- Six of these carry the top plate of a mobile robot above its chassis.
- Bottom: a 10 mm steel plate with a 9 mm hole for an M8 × 25 screw from below.
- Top: a 6 mm aluminium plate, its underside 307 mm above the steel plate, countersunk for an M6 × 20 screw.
- Down: a loaded tray, 200 N, which may stand almost wholly over one pillar.
- Sideways: a person pushes the robot at deck height with 300 N, shared by all six.
- Cables and boxes stand nearby; keep within 40 mm across.
- 360 a year.

The downward load is trivial: 200 N on a 25 mm bar is 0.4 MPa. The sideways push decides the size. Each pillar takes 50 N at 307 mm, or 15 N m at its foot. That is 10 MPa in the bar, and the 25 mm end face gives the M8 screw a broad base against tilting. Taken as plain cantilevers, the six let the deck move by less than 0.4 mm.

Round 6061 bar comes in this diameter, so the pillar is only sawn to 307 mm and tapped in both ends. There is nothing to turn on the outside.

The M8 thread is 18 mm deep for a screw that enters 15 mm, and the M6 thread 16 mm deep for one that enters 14 mm. Neither screw can bottom before it clamps.

CAD program (CadQuery, mm):

```python
"""Pillar."""

import cadquery as cq

DECK_Z = 455
DECK_T = 4
CHASSIS_Z, CHASSIS_T = 128, 10
FLOOR_Z = CHASSIS_Z + CHASSIS_T
TOP_T = 6
TOP_Z = DECK_Z - DECK_T - TOP_T
PILLAR_D = 25

PITCH = {2: 0.4, 2.5: 0.45, 3: 0.5, 4: 0.7, 5: 0.8, 6: 1, 8: 1.25}


def tapped(body, face, m, depth):
    """Blind thread into the middle of an end face, with the tap drill's run-out."""
    drill = round((m - PITCH[m]) * 20) / 20
    return body.faces(face).workplane().cboreHole(drill, m, depth, depth + 3 * PITCH[m])


pillar = cq.Workplane("XY").circle(PILLAR_D / 2).extrude(TOP_Z - FLOOR_Z)
pillar = tapped(pillar, "<Z", 8, 18)
pillar = tapped(pillar, ">Z", 6, 16)

result = pillar
```
